- Job: in a spacecraft's propellant tank, lead liquid that clings to the wall down to the trap over the outlet, without gravity.
- Datum: tank axis, and the middle of its girth.
- Tank wall: two domes of 440 mm inside radius, centred 30 mm above and below the datum. Between them is a girth of 438.75 mm inside radius, 40 mm high.
- Trap: upright cylinder of 80 mm radius, its wall from 460 to 359 mm below the datum. The wall is 30 micron screen, which lets liquid in and keeps helium out.
- All of the tank is titanium grade 2, welded. The upper dome goes on after whatever stands inside.
- Contents: hydrazine fuel or nitrogen tetroxide at 17 bar.
- It must collect from well up the upper dome and shut off little volume.
- Eight a year, four in each of two tanks.

Liquid creeps along a narrow gap, so the vane only has to hold an edge close to the wall. I make it a flat strip, 50 mm wide and 1 mm thick, standing on edge in a plane through the tank's axis. Flat, it is simply laser-cut, with no forming. Titanium grade 2 welds to the tank and suits both liquids.

The outer edge follows the domes at 2 mm. Beside the girth, which stands slightly proud, the gap narrows to 0.75 mm. The strip starts at the trap's wall with a foot about 51 mm long for the weld, and ends 45° up the upper dome. A tab 30 mm high bridges the gap at the girth. It gives the second weld and sets the distance to the wall. Both welds can be reached while the upper dome is off. On bare screen the foot's weld would burn holes that let helium through to the outlet. So I ask the trap's designer for four solid titanium lands in its wall, flush with the screen, one under each foot: 20 mm wide, and 55 mm high from the wall's lower edge. They reach about 4 mm above the foot and take about 9% of the screen. No vane is welded in until the trap has them. One vane weighs about 0.2 kg.

The model, in CadQuery:

```python
"""Tank vane. Liquid creeps along the gap between it and the wall to the trap. Its foot is welded to a solid land in the trap's wall, never to the screen, and its tab to the girth; y = 0 is the girth's middle."""

import math
import cadquery as cq

TANK_R, TANK_T, GIRTH_H, GIRTH_T = 440, 2.5, 40, 5  # 390 litres
DOME_SKIRT = 10
TRAP_R = 80
VANE_W = 50
VANE_T = 1
VANE_GAP = 2
VANE_END = 45

GIRTH_R = TANK_R - (GIRTH_T - TANK_T) / 2

centre, outer, tab = GIRTH_H / 2 + DOME_SKIRT, TANK_R - VANE_GAP, GIRTH_H / 2 - 5
inner = outer - VANE_W
slope = math.tan(math.radians(VANE_END))

opening = cq.Workplane("XY").slot2D(2 * (centre + inner), 2 * inner, 90).extrude(VANE_T)
sector = (
    cq.Workplane("XY")
    .polyline([
        (TRAP_R, -centre - TANK_R),
        (TANK_R, -centre - TANK_R),
        (TANK_R, centre + TANK_R * slope),
        (TRAP_R, centre + TRAP_R * slope),
    ])
    .close()
    .extrude(VANE_T)
)
girth_tab = (
    cq.Workplane("XY")
    .moveTo((outer - 5 + GIRTH_R) / 2, 0)
    .rect(GIRTH_R - outer + 5, 2 * tab)
    .extrude(VANE_T)
)

result = (
    cq.Workplane("XY")
    .slot2D(2 * (centre + outer), 2 * outer, 90)
    .extrude(VANE_T)
    .cut(opening)
    .intersect(sector)
    .union(girth_tab)
)
```
